Four of these hold a 2.76 kg power supply on an upright chassis wall, two on each long side. For one bracket, the datum is the line where the supply's side meets the wall. The supply has an M4 thread, 5 deep, 20.5 up from the wall. The wall has an M4 nut 13 out from the supply's side, level with that thread. Other electronics begin 18 to either side along the supply. Beside one bracket, though, the head of an M4 screw stands 4 high on the wall, its middle 7.5 out from the supply's side, and begins 11.5 along from the thread, so keep within 10.5. The supply must come out from the open side of the wall, without reaching behind the chassis or beside the supply. It all rides on a cart that bumps over door sills. We need forty a year.

An angle folded from 2 mm aluminium sheet is enough. Each bracket carries about 7 N, and even five times that over a sill gives only about 5 MPa.

The foot points away from the supply. Its screw, 13 out, then faces the open side with a straight path for the key, past the side screw's head. The side screws go in on the bench, and supply and brackets come out together.

The foot is 20 long and 20 wide, inside the room allowed. The leg is 28 high, which leaves 7.5 beyond the hole at 20.5. Both holes are 5 mm for M4, so four brackets on one supply can still find their nuts. The edges are tumbled and left bare.

The part in CadQuery (millimetres):

```python
"""Supply bracket. An angle; the origin lies on the chassis, at the supply's side."""

import cadquery as cq

SHEET_T = 2
BEND_R = 2
BEND_OUT = BEND_R + SHEET_T
COVER_HOLE = 5  # lets M4 through, with play for the bend's scatter
SUPPLY_SIZE = (107, 326, 41)
BRACKET_W, BRACKET_FOOT, BRACKET_H, BRACKET_HOLE = 20, 20, 28, 13

bracket = (
    cq.Workplane("XZ")
    .moveTo(BEND_OUT, 0)
    .lineTo(BRACKET_FOOT, 0)
    .lineTo(BRACKET_FOOT, SHEET_T)
    .lineTo(BEND_OUT, SHEET_T)
    .tangentArcPoint((SHEET_T, BEND_OUT), relative=False)
    .lineTo(SHEET_T, BRACKET_H)
    .lineTo(0, BRACKET_H)
    .lineTo(0, BEND_OUT)
    .tangentArcPoint((BEND_OUT, 0), relative=False)
    .close()
    .extrude(BRACKET_W / 2, both=True)
    .copyWorkplane(cq.Workplane("XY", origin=(0, 0, SHEET_T)))
    .pushPoints([(BRACKET_HOLE, 0)])
    .hole(COVER_HOLE)
    .copyWorkplane(cq.Workplane("YZ", origin=(SHEET_T, 0, 0)))
    .pushPoints([(0, SUPPLY_SIZE[2] / 2)])
    .hole(COVER_HOLE)
)

result = bracket
```
